A pad at each end of a small air cylinder stops the piston quietly. Heights are from the floor of the pocket that holds it.

- The pocket is 10.3 mm across and 2.6 mm deep, with a groove 11.1 mm across and 1 mm high at its floor. The floor has a 7 mm opening in the middle.
- The pad's free face lies 1 mm above the pocket's rim; this sets the stroke. The piston must not touch the rim.
- Energy per blow 0.17 J, at 500 mm/s and 10 bar.
- A 6.4 mm nut or a 6 mm rod passes through the middle.
- Air arrives through the same opening and must start the piston while it rests on the pad.
- It has to stay in place without glue, in greased, dry air.

Quantity: 10,000 a year.

Within 1 mm the pad must absorb 0.17 J. If it uses 0.9 mm, the mean force is 0.17 / 0.0009 = 190 N; I estimate a peak near 470 N, to be tested. That calls for a tough elastomer, so it is moulded in TPU of 90 Shore A, the hardness on which the estimate rests.

The ring is 10 mm outside, 7 mm inside and 3.6 mm thick, which puts its face 1 mm above the rim. At 0.9 mm it is squeezed by a quarter. The bore matches the opening in the floor, so the ring is backed everywhere and the nut still passes.

An 11 mm bead at the foot snaps into the groove; its leading side is a ramp 0.5 mm long, its back is square. The mould parts and is gated at this bead, away from the working face. Two crossed notches, 1.4 mm wide and 0.4 mm deep, let air out under the resting piston. Without them it would first push only on the area inside the ring.

The part in CadQuery (millimetres):

```python
"""Buffer. The bead snaps into the cap. The notches let air reach the whole piston while it rests on the pad."""

import cadquery as cq

BORE = 12
BUFFER_D = 10
BUFFER_HOLE = 7
BUFFER_T = 3.6
BEAD_D = 11
BEAD_RAMP_L = 0.5
BEAD_L = 0.9
BUFFER_NOTCH_W, BUFFER_NOTCH_H = 1.4, 0.4


def half_section(points):
    """Half of a round piece's section, from (diameter, z) pairs."""
    return cq.Workplane("XZ").polyline([(d / 2, z) for d, z in points]).close()


buffer = half_section([
    (BUFFER_HOLE, 0),
    (BUFFER_D, 0),
    (BEAD_D, BEAD_RAMP_L),
    (BEAD_D, BEAD_L),
    (BUFFER_D, BEAD_L),
    (BUFFER_D, BUFFER_T),
    (BUFFER_HOLE, BUFFER_T),
]).revolve(360, (0, 0), (0, 1))

notch = (
    cq.Workplane("XY", origin=(0, 0, BUFFER_T))
    .rect(BORE, BUFFER_NOTCH_W)
    .extrude(-BUFFER_NOTCH_H)
)
for angle in (0, 90):
    buffer = buffer.cut(notch.rotate((0, 0, 0), (0, 0, 1), angle))

result = buffer
```
